- Robot forearm between a roll joint above and a wrist joint. Datum: centre of its top face; z up, x along the wrist's axis.
- Above: a turning flange with a 20 recess, four M5 on a 31.5 circle, a 5 pin at radius 15.75; a ring 74 across stands still round it, 0.6 above the top face.
- Wrist axis at z = −136; output face at x = −30. The joint enters from there: 45 across, with a rim of 56 ending 29.5 in, held by four M2.5 on a 50.5 circle. Behind: 45 across, to 56 in.
- The next link starts at x = −31 and swings ±72°, 40 from the wrist axis.
- A separate cover closes the +x side from x = 29; M2.5 at (y, z) = (±29, −34), (±21, −157).
- A 5 mm cable enters at the top's centre.
- Peaks: 40 N·m bending at the top, 20 N·m twist.
- 200 a year.

This is a hollow shape that flows from a round top to a barrel across it. Milling it whole would waste most of a block, so it is investment cast in A356 and machined only at the two joints and the cover's threads.

The barrel's radius is 36, 4 mm inside the next link's swing. It leaves 7.5 mm round the 57 bore for the joint's rim. Behind the rim a 10 mm wall takes the four screws.

A pocket opens toward the cover, for cable and board. Its walls are 4 mm, thickening toward the top, where a 7 mm plate takes the M5 screws. Holes of 5.5 below let a straight key reach them before the wrist joint goes in.

The open section is weakest in twist: 20 N·m × 4 mm over about 3,800 mm⁴ is 21 MPa. The alloy yields at about 90 as cast in tension, so at about 52 in shear, 2.5 times that.

The pocket's corners at its deep floor have a radius of 1.9, for twist bites hardest there: in a sharp corner its stress has no limit on paper, and a casting may tear. With the radius the stress there is still up to about twice as high, 42 MPa, but under the 52. The corners at the shallow floor, on the back of the 10 mm wall at x = 9.5, are still drawn sharp, and the casting may tear there too; they must get a radius of 2 before it is cast.

CAD program (CadQuery, mm):

```python
"""Forearm."""

import math
import cadquery as cq

SLIP = 0.02
LEAD_IN = 0.5
EDGE_BREAK = 0.3  # on cut edges that a hand meets
PITCH = {2: 0.4, 2.5: 0.45, 3: 0.5, 4: 0.7, 5: 0.8, 6: 1, 8: 1.25}
CLEARANCE = {2: 2.4, 2.5: 2.9, 3: 3.4, 4: 4.5, 5: 5.5, 6: 6.6, 8: 9}
OUT_PILOT = 20
OUT_SPIGOT = 2
OUT_PLATE = 7
DOWEL_HOLE = 5.1  # in the link: the pilot centres it, the pin only clocks it
BULKHEAD = 10  # the wall of a link that a joint is screwed to

# The size 14 joint, used for both cross and roll
flange_d, flange_t, pcd, screw, screws, start = 56, 2.5, 50.5, 2.5, 4, 45
case_l = 27
out_pcd, out_screws = 31.5, 4
housing_d = 45
joint_seat = case_l + flange_t
bore = flange_d + 1

POCKET_WALL = 4

# The forearm
face, length, neck = 30, 136, 18
rows = [(0, -38, 38, 38, 38, 38), (-14, -38, 41, 38, 37, 34), (-30, -37, 44, 37, 27, 25), (-50, -32, 40, 36, 11, 12), (-75, -27, 37, 36, 4, 7)]
split = [(29, -180), (29, -4)]
cover_screws = [(-29, -34), (29, -34), (-21, -157), (21, -157)]
KEY_HOLE = 5.5  # lets a straight key reach the screws at a link's top


def circle_of(count, pcd, start=None):
    angles = [math.radians((180 / count if start is None else start) + 360 * k / count) for k in range(count)]
    return [(pcd / 2 * math.cos(a), pcd / 2 * math.sin(a)) for a in angles]


def drill(plane, spots, d, depth):
    """Round cutters that go into the material, against the plane's normal."""
    return cq.Workplane(plane).pushPoints(spots).circle(d / 2).extrude(-depth)


def tap(plane, spots, d, depth):
    """A blind thread, with its core hole three pitches deeper."""
    return drill(plane, spots, d, depth).union(drill(plane, spots, d - PITCH[d], depth + 3 * PITCH[d]))


def stadium(r, z, end, x):
    """Round about (0, z), with straight sides that run to end, from x[0] to x[1]."""
    return (
        cq.Workplane("YZ", origin=(x[0], 0, 0))
        .moveTo(-r, end)
        .lineTo(-r, z)
        .threePointArc((0, z - r), (r, z))
        .lineTo(r, end)
        .close()
        .extrude(x[1] - x[0])
    )


def oval(z, x0, x1, half, r0, r1):
    """A section with corner radius r0 at x0 and r1 at x1: anything from a circle to a rounded rectangle."""
    r0, r1 = [min(r, half - 0.5, (x1 - x0) * r / (r0 + r1) - 0.5) for r in (r0, r1)]
    return (
        cq.Workplane("XY", origin=(0, 0, z))
        .moveTo(x0 + r0, -half)
        .lineTo(x1 - r1, -half)
        .radiusArc((x1, r1 - half), -r1)
        .lineTo(x1, half - r1)
        .radiusArc((x1 - r1, half), -r1)
        .lineTo(x0 + r0, half)
        .radiusArc((x0, half - r0), -r0)
        .lineTo(x0, r0 - half)
        .radiusArc((x0 + r0, -half), -r0)
        .close()
        .val()
    )


def sections(rows, count=17):
    """Ovals at even steps, on curves that pass through the rows and never overshoot. The ends run out straight."""
    rates = [[(v - u) / (b[0] - a[0]) for u, v in zip(a, b)] for a, b in zip(rows, rows[1:])]
    inner = [[2 * p * q / (p + q) if p * q > 0 else 0 for p, q in zip(a, b)] for a, b in zip(rates, rates[1:])]
    flat = [0] * len(rows[0])
    slopes, wires = [flat, *inner, flat], []
    for i in range(count):
        z = rows[0][0] + (rows[-1][0] - rows[0][0]) * i / (count - 1)
        k = min(sum(z < row[0] for row in rows[1:]), len(rows) - 2)
        h = rows[k + 1][0] - rows[k][0]
        t = (z - rows[k][0]) / h
        sizes = [
            (1 + 2 * t) * (1 - t) ** 2 * a + t * (1 - t) ** 2 * h * p + t * t * (3 - 2 * t) * b + t * t * (t - 1) * h * q
            for a, b, p, q in zip(rows[k], rows[k + 1], slopes[k], slopes[k + 1])
        ]
        wires.append(oval(z, *sizes[1:]))
    return wires


def barrel_skin():
    """Round at the top, flowing into the cross joint's barrel."""
    z, x0, x1, r, r0, r1 = rows[-1]
    barrel = (
        stadium(r, -length, z, (x0, x1))
        .faces("<X").edges("not >Z").fillet(r0)
        .faces(">X").edges("not >Z").fillet(r1)
    )
    return barrel.union(cq.Workplane(obj=cq.Solid.makeLoft(sections(rows))))


def arm_pocket():
    """The hollow that opens toward the cover: deep beside the cross joint, and shallow behind its bulkhead."""
    _, x0, _, r = rows[-1][:4]
    half, end = r - POCKET_WALL, 12 - length
    side = [(neck, -OUT_PLATE), (neck + 5, -42), (half, -66), (half, end)]
    deep = [*side, *[(-y, z) for y, z in reversed(side)], side[0]]
    beside = (
        cq.Sketch()
        .polygon(deep)
        .push([(0, -length)])
        .circle(r, mode="s")
        .reset()
        .vertices()
        .fillet(2)
    )
    floor = x0 + POCKET_WALL
    return (
        cq.Workplane("YZ", origin=(floor, 0, 0))
        .placeSketch(beside)
        .extrude(100 - floor)
        .faces("<X").edges().fillet(1.9)  # at the deep floor, against twist and tearing; just under the upright corners' 2, so that they blend
        .union(stadium(half, -length, r + 4 - length, (joint_seat - face + BULKHEAD, 100)))
        .cut(cq.Workplane("YZ").pushPoints(cover_screws).circle(7.6 / 2).extrude(100, both=True))
    )


def joint_room():
    """Room for a joint that goes in from its output side at mouth: the reducer's bore and the motor's pilot, with lead-ins."""
    mouth, depth = face + rows[-1][1], BULKHEAD + 1
    return (
        cq.Workplane("XY", origin=(-face, 0, -length))
        .polyline([
            (mouth, 0),
            (mouth, bore / 2 + LEAD_IN),
            (mouth + LEAD_IN, bore / 2),
            (joint_seat, bore / 2),
            (joint_seat, housing_d / 2 + LEAD_IN),
            (joint_seat + LEAD_IN, housing_d / 2),
            (joint_seat + depth, housing_d / 2),
            (joint_seat + depth, 0),
        ])
        .close()
        .revolve(360, (0, 0, 0), (1, 0, 0))
    )


top = cq.Plane.XY()
case_seat = cq.Plane(origin=(joint_seat - face, 0, -length), xDir=(0, 1, 0), normal=(-1, 0, 0))
output_holes = circle_of(out_screws, out_pcd)

# All that lies beyond the link's split
(split_x, split_bottom), (_, split_top) = split
cover_room = (
    cq.Workplane("XY")
    .box(100 - split_x, 100, split_top - split_bottom, centered=(False, True, False))
    .translate((split_x, 0, split_bottom))
)

part = (
    barrel_skin()
    .cut(cover_room)
    .cut(arm_pocket())
    .cut(joint_room())
    .cut(tap(case_seat, circle_of(screws, pcd, start), screw, 7))
)

# What goes on the roll joint's output flange: pilot, screw holes, dowel hole and cable way
spigot = cq.Workplane("XY").circle((OUT_PILOT - SLIP) / 2).extrude(OUT_SPIGOT).faces(">Z").chamfer(LEAD_IN)
part = (
    part.union(spigot)
    .cut(drill(cq.Plane(origin=(0, 0, OUT_SPIGOT)), [(0, 0)], 10, OUT_SPIGOT + OUT_PLATE))
    .cut(drill(top, output_holes, CLEARANCE[5], OUT_PLATE))
    .cut(drill(top, [(out_pcd / 2, 0)], DOWEL_HOLE, OUT_PLATE))
)

rim = rows[0][3] - EDGE_BREAK
edge_cut = (
    cq.Workplane("XZ")
    .polyline([(rim, 0), (rim + 1, 0), (rim + 1, -1)])
    .close()
    .revolve(360, (0, 0, 0), (0, 1, 0))
)
part = (
    part.cut(edge_cut)
    .cut(drill(cq.Plane(origin=(0, 0, -length / 2)), output_holes, KEY_HOLE, length))
    .cut(tap(cq.Plane.YZ(origin=(split_x, 0, 0)), cover_screws, 2.5, 7))
)

result = part
```
